Two parallel rods guide the sliding block that ends the turning of a robot's base. Each spans two cast cheeks whose inner faces are 330 mm apart and whose outer faces 390; cheeks and block will be bored to suit, and a set screw in one cheek may press on the rod from above. Steel sleeves of 28.5 bore sit on it at both ends and must slide off when they are renewed after a crash. In that crash the block tips each rod with a couple of 1.4 kN m, up to 108 mm from mid-span. The base stands in dust and oil, and 400 rods a year are needed.

I take the thickest rod that the sleeves admit, 28 mm, which leaves them 0.5 mm of play. Taken as simply supported at the inner faces, the couple bends it by 1.4 x 273/330 = 1.16 kN m, and on a section modulus of 2155 mm³ that is about 540 MPa. Mild steel would stay bent and trap the crushed sleeves. Quenched and tempered 42CrMo4 stays straight.

It comes as bright bar at size, so the lathe only faces it to 390 mm, flush with the cheeks, and chamfers both ends by 0.5 mm to enter the bores. There is no shoulder, thread or groove: the rod must pull out sideways through either cheek, and a plain one has no notch where the bending is greatest. Blackening keeps off light rust.

CAD program (CadQuery, mm):

```python
"""Stop rod."""

import cadquery as cq

LEAD_IN = 0.5
STOP_ROD = 28
STOP_OUTSIDE = 195

result = (
    cq.Workplane("XY")
    .cylinder(2 * STOP_OUTSIDE, STOP_ROD / 2)
    .edges("%CIRCLE")
    .chamfer(LEAD_IN)
)
```
